In our jet-driven pool cleaner one part turns round the impeller and sends its water to one of two opposite ducts. Datum: the shaft's axis on the drive lid's top.

- Lid: a round boss, 22 mm in diameter and 11.5 high, to turn on. Round it stand four screw bosses, 7.5 high, out to a radius of 33.5.
- Impeller: 48 across, from 21.2 to 38.5 up, fed from below. It turns anticlockwise, seen from above.
- Fixed chamber round it: bore 82.4, narrowing to 81.6 at 59 up; its lower edge is 21.5 up.
- Ducts: 38.2 wide, sill 24 up.
- A separate cap closes the top at 59 and carries the upper bearing; three 2.9 screws on a 65 circle.
- Catches: one on each side of the axis, half a turn apart, with fingers 19 up, from 60 to 72 mm out. They need a lug 2.4 thick. When the outlet faces a duct squarely, the lug's face is 14 mm from the crosswise centre line, toward that duct.

The water's swirl must turn it, with about 70 N mm, but not violently. Fingers must not reach the impeller through a duct. 30,000 a year.

It turns wet and unlubricated on plastic, so it is moulded in acetal. The cup is 80.8 mm across with a wall of 2.7 mm at the foot and 1.9 at the top, and follows the chamber's taper with a gap of 0.8 mm; some leakage is the price of turning freely.

Below is an eye of 35 mm with a lip rounded by 2 mm. Four stays carry a sleeve of 22.5 bore on the lid's boss. They run on outward as paddles to a radius of 55 mm and brake the half turn in the water.

One port, 37.2 wide, starts at the duct's sill. Two upright bars divide it into gaps of 10 to 11.8 mm, too narrow for a 12 mm test finger. The swirl pushes on these bars and on three posts, which also take the cap's screws.

The lug is 2.4 thick and reaches 67.8 mm out, which gives 7.8 mm of overlap with the fingers. There 70 N mm are only about 1.1 N.

The part in CadQuery (millimetres):

```python
"""Diverter. The casing that turns round the impeller: the eye with its rounded lip below, one port toward +X, and the lug for the catches.
The swirl drives it by its baffles and the port's bars; the paddles under it keep its half turn slow.
Z is counted from the pool's floor: the datum, the lid's top, is at Z 101."""

import math
import cadquery as cq

DRAFT = 1.0
DEEP_DRAFT = 0.6  # on ribs, bores and tall thin walls
PILOT = 2.3
BOSS = 6.5
DUCT_HALF = 19.1
DUCT_FLOOR_Z = 125
PIVOT_Z = 120
FINGER_R = (27, 14)
LID_TOP = 101
SEAL_BOSS_D = 22
EYE_R, EYE_LIP, DIVERTER_R, DIVERTER_TOP, DIVERTER_WALL = 17.5, 2, 40.4, 160, 2.7
BAFFLE_R, BAFFLES, PORT_BAR_Y, PADDLE = 32.5, (60, 180, 300), 6.3, (55, 110.5)  # the paddles' reach and lower edge
SLEEVE_TOP, DIVERTER_FLOAT = 111, (0.9, 0.1)  # the gaps under the sleeve and at the cap's upper bearing, as the pump lifts it
LUG_Y, LUG_W, LUG_T = (55, 67.8), 8.5, 2.4  # its tooth


def slope(degrees):
    return math.tan(math.radians(degrees))


def polar(r, degrees):
    return r * math.cos(math.radians(degrees)), r * math.sin(math.radians(degrees))


def peg(x, y, d, z0, z1, draft=DRAFT):
    height = abs(z1 - z0)
    direction = cq.Vector(0, 0, 1 if z1 > z0 else -1)
    return cq.Workplane(obj=cq.Solid.makeCone(d / 2, d / 2 - height * slope(draft), height, cq.Vector(x, y, z0), direction))


def pilot(x, y, z0, z1, d=PILOT):
    """The hole for a thread-forming screw: it has its size half way along the thread."""
    return peg(x, y, d + 0.1, z0, z1, DEEP_DRAFT)


def block(x0, x1, y0, y1, z0, z1, draft=DRAFT):
    lean = abs(z1 - z0) * slope(draft)
    return (
        cq.Workplane("XY", origin=((x0 + x1) / 2, (y0 + y1) / 2, z0))
        .rect(x1 - x0, y1 - y0)
        .workplane(offset=z1 - z0)
        .rect(x1 - x0 - 2 * lean, y1 - y0 - 2 * lean)
        .loft(ruled=True)
    )


def turned(points):
    """A section of (r, z) points turned about Z."""
    return cq.Workplane("XZ").polyline(points).close().revolve(360, (0, 0, 0), (0, 1, 0))


DIVERTER_FLOOR = (PIVOT_Z - LUG_T / 2, PIVOT_Z + LUG_T / 2)
DIVERTER_LEAN = (DIVERTER_TOP - DIVERTER_FLOOR[1]) * slope(DEEP_DRAFT)


def diverter_port():
    return block(25, 50, -DUCT_HALF + 0.5, DUCT_HALF - 0.5, DUCT_FLOOR_Z, DIVERTER_TOP, -DEEP_DRAFT)


(under, floor), top, r, sleeve = DIVERTER_FLOOR, DIVERTER_TOP, DIVERTER_R, SEAL_BOSS_D / 2 + 0.25
inner, lean, (reach, low), foot = r - DIVERTER_WALL, DIVERTER_LEAN, PADDLE, LID_TOP + DIVERTER_FLOAT[0]

diverter = turned([(EYE_R, under), (r, under), (r - lean, top), (inner + lean, top), (inner, floor), (EYE_R, floor)])
diverter = diverter.faces("<Z").edges(cq.selectors.RadiusNthSelector(0)).fillet(EYE_LIP)
diverter = diverter.faces("|Z").faces("<Z[1]").edges(cq.selectors.RadiusNthSelector(-1)).fillet(1.5)
diverter = diverter.union(turned([(sleeve + 0.1, foot), (sleeve + 1.9, foot), (sleeve + 2.1, SLEEVE_TOP), (sleeve, SLEEVE_TOP)]))

stay = [(EYE_R + 0.2, floor - 0.2), (sleeve + 2.3, SLEEVE_TOP - 0.3), (sleeve + 1, SLEEVE_TOP - 0.3), (sleeve + 1, LID_TOP + 4), (EYE_R + 3, low)]
paddle = (
    cq.Workplane("XZ")
    .polyline([*stay, (reach - 0.2, low), (reach, under), (inner, under), (inner, under + 0.5)])
    .close()
    .extrude(2, both=True)
    .intersect(block(0, 60, -1.1, 1.1, floor, LID_TOP))
)
for bearing in (45, 135, 225, 315):
    diverter = diverter.union(paddle.rotate((0, 0, 0), (0, 0, 1), bearing))

diverter = diverter.cut(diverter_port())
for side in (1, -1):  # they also keep a finger out
    diverter = diverter.union(block(32, r - 1.3, side * PORT_BAR_Y - 1.3, side * PORT_BAR_Y + 1.3, floor - 1, top, DEEP_DRAFT))

baffle = peg(BAFFLE_R, 0, BOSS + 0.8, floor - 1, top, DEEP_DRAFT).union(block(BAFFLE_R, r - 1, -1.3, 1.3, floor - 1, top, DEEP_DRAFT))
bore = peg(BAFFLE_R, 0, 4, under, top - 10, DEEP_DRAFT).union(pilot(BAFFLE_R, 0, top, top - 11))
for bearing in BAFFLES:
    diverter = diverter.union(baffle.rotate((0, 0, 0), (0, 0, 1), bearing))
    diverter = diverter.cut(bore.rotate((0, 0, 0), (0, 0, 1), bearing))

(root, tip), face, back = LUG_Y, FINGER_R[1], FINGER_R[1] + LUG_W
lug = (
    cq.Workplane("XY", origin=(0, 0, under))
    .polyline([polar(r - 1, 45), (back, root), (back, tip), (face, tip), (face, root), polar(r - 1, 80)])
    .close()
    .extrude(LUG_T)
)
diverter = diverter.union(lug)

result = diverter
```
